- A toothed belt pulls the carriage of a measuring machine along its beam. This piece joins the belt's clamp to the carriage.
- It must pass on the pull without play, yet not steer the carriage when belt and guide aren't quite parallel.
- Clamp: two M4 threads 11 apart along the belt. This row is the datum.
- Carriage: two M5 threads 20 apart along the belt, 58 from the datum, on a face in the same plane.
- The belt's line lies 7 from the datum, on the side away from the carriage.
- Between them it travels along a slot 5 wide in the belt's cover.
- Load: up to 180 N either way along the belt, reversing all day.
- 300 a year.

Stiff one way and soft the other is what a flat strip does when it lies in the plane of the pull. The blade is 2 thick, which leaves 1.5 on each side in the slot.

It widens from 25 at the clamp to 34 at the carriage, because the bending moment grows that way. At the M5 holes it is 180 × 65 = 11,700 N mm. The section left there has a modulus of about 229 mm³, so the stress is near 51 MPa, low for 304 under reversing load.

With a mean width of 29, it is (29 / 2)² = 210 times stiffer along the belt than across it. A misalignment of 0.1 pushes the carriage with only about 6 N, if the belt lets the clamp tilt.

Laser cutting gives the outline and the four clear holes at once. The sheet needs no bend, and stainless needs no coating.

CAD program (CadQuery, mm):

```python
"""Coupling blade. Stiff along the belt and softer across it, so that the belt doesn't steer the slide."""

import cadquery as cq

BLADE_T, BLADE_END, BLADE_SCREW = 2, 7, 5.5
span, foot = 58, 10
CLEARANCE = {4: 4.5, 5: 5.5}

root, tip = BLADE_SCREW + BLADE_END, foot + BLADE_END

blade = (
    cq.Workplane("XY")
    .polyline([(root, -BLADE_END), (tip, span + BLADE_END), (-tip, span + BLADE_END), (-root, -BLADE_END)])
    .close()
    .extrude(BLADE_T)
    .edges("|Z")
    .fillet(3)
    .faces(">Z")
    .workplane(origin=(0, 0, BLADE_T))
    .pushPoints([(-BLADE_SCREW, 0), (BLADE_SCREW, 0)])
    .hole(CLEARANCE[4])
    .pushPoints([(-foot, span), (foot, span)])
    .hole(CLEARANCE[5])
)

result = blade
```
